Rollers hold up the upper run of a mower's rubber track, one at each side of its guide teeth. Datums: the axle's axis and the track's centre plane.

- Track: inner surface 52 mm above the axis. Guide teeth reach 30 mm out from the centre plane, and the track's edge is at 90 mm.
- Bearing: sealed ball bearing 20 x 47 x 14, lying from 41 to 55 mm out. Its inner ring, 28.6 mm outside, is fixed to the axle.
- The roller must stay on the bearing when the track pushes it sideways, and the bearing must be replaceable.
- Load: about 23 N at rest, ten times that in jolts.
- Mud, water, no greasing.
- 1,200 a year, with no mould.

With so little load, steel would only add weight and rust. Acetal takes up hardly any water, needs no paint and turns cleanly from bar.

The tread is 104 mm in diameter, as the track's height demands, and 30 mm wide. It starts 33 mm from the centre plane, 3 mm clear of the guide teeth. Its edges have 2 mm chamfers, so that they don't dig into the rubber.

The bearing goes in from outside against an 8 mm lip, whose 41 mm bore stays well clear of the inner ring. A standard 47 mm circlip closes the other side and comes out for a new bearing. Plastic gives way more than steel and needs a tighter press, so the seat is 46.8 mm, 0.2 mm under the bearing. Acetal outgrows the bearing by about 0.0046 mm per degree here: a press of 0.04 mm would be gone 9 degrees above the workshop's temperature, while 0.2 mm lasts, when new, to about 60 °C. Once the press is gone, the outer ring can creep round in its seat, though lip and circlip still hold it endways. A 3 mm recess round the seat sets its mouth back from the outer face. Tread, seat and groove are cut in one chucking, so the roller runs true.

The model, in CadQuery:

```python
"""Carrier roller. z runs outward along the axle from the roller's inner face, which lies 33 mm from the track's centre plane."""

import cadquery as cq

BEARING_D = 47
BEARING_W = 14
ROLLER_SEAT = BEARING_D - 0.2  # a tight press, since warm acetal outgrows the bearing
LEAD = 0.5
ROLLER_D = 104
ROLLER_W = 30
ROLLER_LIP, ROLLER_LIP_BORE, ROLLER_RECESS, ROLLER_RECESS_DEEP, ROLLER_EDGE = 8, 41, 72, 3, 2
CIRCLIP_GROOVE = 49.5
CIRCLIP_SLOT = 1.85


def make_carrier_roller():
    roller = (
        cq.Workplane("XY")
        .circle(ROLLER_D / 2)
        .extrude(ROLLER_W)
        .edges("%CIRCLE")
        .chamfer(ROLLER_EDGE)
        .faces(">Z")
        .workplane()
        .cboreHole(ROLLER_LIP_BORE, ROLLER_SEAT, ROLLER_W - ROLLER_LIP)
        .faces(">Z")
        .workplane()
        .circle(ROLLER_RECESS / 2)
        .cutBlind(-ROLLER_RECESS_DEEP)
    )
    # the seat's outer rim
    roller = roller.edges(cq.selectors.RadiusNthSelector(1)).edges(">Z").chamfer(LEAD)
    groove = (
        cq.Workplane("XY", origin=(0, 0, ROLLER_LIP + BEARING_W))
        .circle(CIRCLIP_GROOVE / 2)
        .extrude(CIRCLIP_SLOT)
    )
    return roller.cut(groove)


result = make_carrier_roller()
```
